A sorting robot's drive wheel and front caster share a rocker, and this pin is the pivot on which the rocker swings 2.5° each way. Measured along the pin from its middle, a fixed block reaches 25 mm to each side and holds a flanged plain bush of 12 mm bore and 12 mm length at each end, with its flange out to 26 mm; the rocker's two cheeks, each 6 mm thick with a reamed 12 mm hole, lie from 26.5 to 32.5 mm. The pin must stay in place through knocks and come out with hand tools; it carries about 280 N at rest and perhaps 1,100 N in a knock, in floor dust, and 2,000 are needed a year.

The pin needs a hard, smooth surface for the bushes and a way to be held that leaves the rocker free. I turn it from C45, harden it and grind it to 11.97 mm, which leaves 0.03 mm of play in the 12 mm bores.

Strength isn't critical. Wheel and caster load the two cheeks unequally, so I count all 1,100 N on one, about 9.5 mm from the bush's middle. That bends the pin with 10.5 N·m, or 62 MPa on a 168 mm³ section.

A groove near each end takes a DIN 6799 clip, so neither end needs a head or a thread. The grooves start 33 mm from the middle, 0.5 mm outside the cheeks, so the clips never clamp the rocker. They are 10 mm in diameter and 1.25 mm wide for the 1.2 mm clip. Beyond each groove 3 mm of pin backs the clip, and the 0.8 mm chamfer at its end leads the pin through the bushes. Both ends are alike, so it can't be fitted the wrong way round. Total length is 74.5 mm.

The part in CadQuery (millimetres):

```python
"""Rocker pin."""

import cadquery as cq

END_FLOAT, PIN_PLAY = 0.5, 0.03  # at each side of a pivot, and round its pin
PIVOT_D, CLIP = 12, (10, 20, 1.2)  # all pivots, and the groove, outside and thickness of their DIN 6799 clip
PIN_END = 3
ROCKER_T = 6
ROCKER_GAP = 53
ROCKER_GRIP = ROCKER_GAP + 2 * (ROCKER_T + END_FLOAT)


def pin_profile():
    """Half of the pin that holds a rocker between two E-clips: (radius, z), from its middle outward."""
    groove, _, clip = CLIP
    r, a = (PIVOT_D - PIN_PLAY) / 2, ROCKER_GRIP / 2
    b = a + clip + 0.05
    return [(r, a), (groove / 2, a), (groove / 2, b), (r, b), (r, b + PIN_END - 0.8), (r - 0.8, b + PIN_END)]


half = pin_profile()
half.append((0, half[-1][1]))
pin = (
    cq.Workplane("XZ")
    .polyline([(r, -z) for r, z in half[::-1]] + half)
    .close()
    .revolve(360, (0, 0, 0), (0, 1, 0))
)

result = pin
```
